At the top of a press-tool gas spring, an annular gap between tube and guide leads down to the retaining ring. Slivers and scale must be kept out of it.

Depths count from the tube's mouth:

- Tube bore: 37 mm. It widens over the top 2 mm to 38.5 mm, and a retaining groove starts about 3.3 mm down.
- Guide neck: 31 mm, with a round groove of 1 mm radius, 0.4 mm deep, centred 1.75 mm down.
- The guide's step and the top of the retaining ring both lie 3.5 mm down.

The part must also keep the guide from sliding down when the spring holds no gas. It is pushed in by hand, prised out at service, and may not stand above the mouth. It sees drawing oil and up to 80 °C. We need 10,000 a year.

Two grips are needed, one on each neighbour, so the ring is made of flexible TPU.

On the inside, a round bead stands 0.4 mm proud of the 31 mm bore and snaps into the guide's groove. On the outside, the ring is 37.3 mm across, 0.15 mm a side larger than the tube's bore. It can grip only the short plain band between the retaining groove and the widening mouth. That friction, passed on through the bead, holds up an uncharged guide.

The height is 3.5 mm, from the guide's step to flush with the mouth. All four edges have 0.2 mm chamfers to lead the ring in.

Injection moulding suits the shape: the bead is shallow enough to strip off the core.

One weakness remains. The tube's mouth widens away from the ring, which leaves a shallow wedge, up to 0.8 mm wide, where dirt can lie.

The model, in CadQuery:

```python
"""Dirt ring. z = 0 is its underside, 3.5 mm below the tube's mouth; z points up."""

import math

import cadquery as cq

EDGE = 0.2  # broken edges
BORE_D = 37
GUIDE_TOP_D = 31
DIRT_H, DIRT_GRIP = 3.5, 0.15
BEAD_R, BEAD_H = 1, 0.4  # the dirt ring's snap bead
BORE_R = BORE_D / 2

inner, outer = GUIDE_TOP_D / 2, BORE_R + DIRT_GRIP
bead_half = math.sqrt(BEAD_R**2 - (BEAD_R - BEAD_H) ** 2)
ring = (
    cq.Workplane("XZ")
    .moveTo(inner + EDGE, 0)
    .lineTo(outer - EDGE, 0)
    .lineTo(outer, EDGE)
    .lineTo(outer, DIRT_H - EDGE)
    .lineTo(outer - EDGE, DIRT_H)
    .lineTo(inner + EDGE, DIRT_H)
    .lineTo(inner, DIRT_H - EDGE)
    .lineTo(inner, DIRT_H / 2 + bead_half)
    .threePointArc((inner - BEAD_H, DIRT_H / 2), (inner, DIRT_H / 2 - bead_half))
    .lineTo(inner, EDGE)
    .close()
    .revolve(360, (0, 0, 0), (0, 1, 0))
)

result = ring
```
